The controls of a melon peeler sit in a box beside the machine, at face height. Design the body of that box: front, top and floor. Two plastic end cheeks and a flat back plate close the rest, and food-grade silicone fills the seams.

- Touch panel on the front: 150 × 170 mm, cut-out 118 × 138 mm, four M4 screws at 134 × 154 mm, 40 mm deep behind.
- Below it, a row of four 22 mm controls. One is an emergency stop with a 68 mm collar; the others have 34 mm bezels. Contact blocks reach 44 mm behind the front.
- A 22 mm beacon on top.
- Below: a collar with a 42 mm cable bore and four M8 threads on a 64 mm circle at 45°. Its axis lies 34 mm ahead of the back plate's outer face, as a door swings past close behind the box.
- Cheeks: 16 mm deep spigots enter the open ends, with two M5 threads in their top and two in their bottom, 72 mm apart.
- Someone may lean on it with 200 N.
- Hosed down; 25 a year.

Front, top and floor are one piece of 2 mm stainless 304, folded into a U. Two bends then replace welded seams on the faces that get the most water. The U is 292 mm wide, 306 mm high and 114 mm deep, to which the back plate adds 2 mm.

All openings are cut flat by laser before folding. The panel sits high, and the controls lie in a row 92 mm below the front's middle. The stop button has 56 mm to its neighbour and the others 50 mm, because its collar is twice as wide as a bezel.

The floor's cable hole lies 80 mm behind the front's inner face. Its front edge is at 59 mm, so cables come up behind the 44 mm contact blocks. Four 9 mm holes round it take the M8 screws.

The cheek screws get 6 mm holes for M5, which absorbs the error of the bends. They lie 8 mm from the ends, in the middle of the spigots.

The 2 mm floor alone is too weak for the 200 N. At the box's top edge they put 200 × 306 = 61 N·m into the collar's four bolts. Reckoned as a round plate, gripped at the bolts' 32 mm radius and supported at 80 mm, a bare 2 mm floor sees about 400 MPa, and 304 yields at 210 MPa. So a 6 mm stainless plate, 240 × 100 mm with the same five holes, is welded on inside after folding, flush with the floor's rear edge. That brings the stress down to about 45 MPa. The plate ends 10 mm short of the cheeks' spigots, and its welds keep off the rear edge, where the back plate lies. The bolts are M8 × 20: 8 mm pass through plate and floor, and 12 mm enter the collar's threads.

The part in build123d (millimetres):

```python
"""Box shell. Front, top and floor in one U; the front's inner face lies on z = 0.
It is drawn with its front facing up z and its height along y, so REAR points to the box's top and FRONT to its floor."""

import math
from build123d import *

SHEET = 2
CLEAR = {4: 4.5, 5: 5.5, 6: 6.6, 8: 9, 10: 11}  # ISO 273 medium
WIDE = {4: 5, 5: 6, 6: 7.5, 8: 10}  # holes that meet a weldment or lie across a bend
TUBE = 60
FRONT_Y = TUBE / 2
BOX_W = 292
BOX_Z = 1588
BOX_H = 306
BOX_DEPTH = 116
BOX_Y = 6  # middle of the box's depth; the collar's axis lies at FRONT_Y, 24 further back
CHEEK_SPIGOT = 16
CHEEK_SCREW_X = (BOX_W - CHEEK_SPIGOT) / 2
CHEEK_SCREW_Y = 36
PANEL_Z = 1616
PANEL_CUT_OUT, PANEL_PITCH = (118, 138), (134, 154)
BUTTON_Z, BUTTON_X, BUTTON_HOLE = 1496, (-78, -22, 28, 78), 22.5  # IEC 60947-5-1 holes
COLLAR_PCD = 64
COLLAR_BORE = 42
FLOOR_PLATE = (240, 6, 100)  # width, thickness, depth; it carries a lean of 200 N into the collar's bolts
UP = (0, 0, 1)
RIGHT = (1, 0, 0)
REAR = (0, 1, 0)
FRONT = (0, -1, 0)
SIDES = (-1, 1)
STANDING = (Align.CENTER, Align.CENTER, Align.MIN)
CUT = Mode.SUBTRACT


def aim(at, z, x=None):
    """The place at a point whose z axis runs along z."""
    if x is None:
        x = REAR if abs(Vector(z).X) > 0.9 else RIGHT
    return Plane(origin=Vector(at), x_dir=x, z_dir=z).location


def polar(radius, angle, about=(0, 0)):
    return (about[0] + radius * math.cos(math.radians(angle)), about[1] + radius * math.sin(math.radians(angle)))


def bolt_circle(pcd, about=(0, 0), first=45):
    return [polar(pcd / 2, first + 90 * k, about) for k in range(4)]


def across(pitch, about=(0, 0)):
    return [(about[0] + s * pitch / 2, about[1]) for s in SIDES]


def upright(pitch, about=(0, 0)):
    return [(about[0], about[1] + s * pitch / 2) for s in SIDES]


def corners(pitch, about=(0, 0)):
    return [p for q in across(pitch[0], about) for p in upright(pitch[1], q)]


def block(x, y, z, radius=0, mode=Mode.ADD):
    """A block between pairs of coordinates, its upright corners rounded."""
    with BuildSketch(Plane.XY.offset(min(z))) as plan:
        with Locations((sum(x) / 2, sum(y) / 2)):
            Rectangle(abs(x[1] - x[0]), abs(y[1] - y[0]))
        if radius:
            fillet(plan.vertices(), radius)
    extrude(plan.sketch, abs(z[1] - z[0]), mode=mode)


def span(size, middle=0):
    return (middle - size / 2, middle + size / 2)


def rounds(d, points, way, length, mode=Mode.ADD):
    with Locations(*[aim(p, way) for p in points]):
        Cylinder(d / 2, length, align=STANDING, mode=mode)


def drill(d, points, way, depth):
    rounds(d, points, way, depth, CUT)


def flange(start, end, t, *legs):
    """Folds on the edge of a sheet that lies from z = 0 to t, left of start to end. Legs are (angle, straight length);
    a positive angle folds up, at an inside radius of t."""
    start, end = Vector(start), Vector(end)
    along = (end - start).normalized()
    with BuildSketch(Plane(start + Vector(0, 0, t / 2), x_dir=along.cross(Vector(UP)), z_dir=-along)) as section:
        at, heading = (0, 0), 0
        for angle, length in legs:
            inward = math.copysign(90, angle)
            centre = polar(1.5 * t, heading + inward, at)
            inner, outer = ([polar(r, heading - inward + f * angle, centre) for f in (0, 0.5, 1)] for r in (t, 2 * t))
            heading += angle
            with BuildLine():
                ThreePointArc(*inner)
                Polyline(inner[2], polar(length, heading, inner[2]), polar(length, heading, outer[2]), outer[2])
                ThreePointArc(*outer)
                Line(outer[0], inner[0])
            make_face()
            at = polar(length, heading, polar(1.5 * t, heading - inward, centre))
    extrude(section.sketch, (end - start).length, dir=along)


half, middle = BOX_H / 2 - 2 * SHEET, SHEET - BOX_DEPTH / 2
x0, x1 = span(BOX_W)
leg = (-90, BOX_DEPTH - 3 * SHEET)
floor, rear = SHEET - BOX_H / 2, 2 * SHEET - BOX_DEPTH  # the floor's inner face and its rear edge
panel, collar = (0, PANEL_Z - BOX_Z), middle + BOX_Y - FRONT_Y
with BuildPart() as shell:
    block((x0, x1), (-half, half), (0, SHEET))
    flange((x0, -half), (x1, -half), SHEET, leg)
    flange((x1, half), (x0, half), SHEET, leg)
    block(span(FLOOR_PLATE[0]), (floor, floor + FLOOR_PLATE[1]), (rear, rear + FLOOR_PLATE[2]))  # welded on after folding
    block(span(PANEL_CUT_OUT[0]), span(PANEL_CUT_OUT[1], panel[1]), (0, SHEET), 3, CUT)
    drill(CLEAR[4], corners(PANEL_PITCH, panel), UP, SHEET)
    drill(BUTTON_HOLE, [(x, BUTTON_Z - BOX_Z) for x in BUTTON_X], UP, SHEET)
    drill(WIDE[5], [(x, -BOX_H / 2, z) for x, z in corners((2 * CHEEK_SCREW_X, 2 * CHEEK_SCREW_Y), (0, middle))], REAR, BOX_H)
    drill(BUTTON_HOLE, [(0, 0, middle)], REAR, BOX_H)
    drill(COLLAR_BORE, [(0, 0, collar)], FRONT, BOX_H)
    drill(CLEAR[8], [(x, 0, z) for x, z in bolt_circle(COLLAR_PCD, (0, collar))], FRONT, BOX_H)

result = shell.part
```
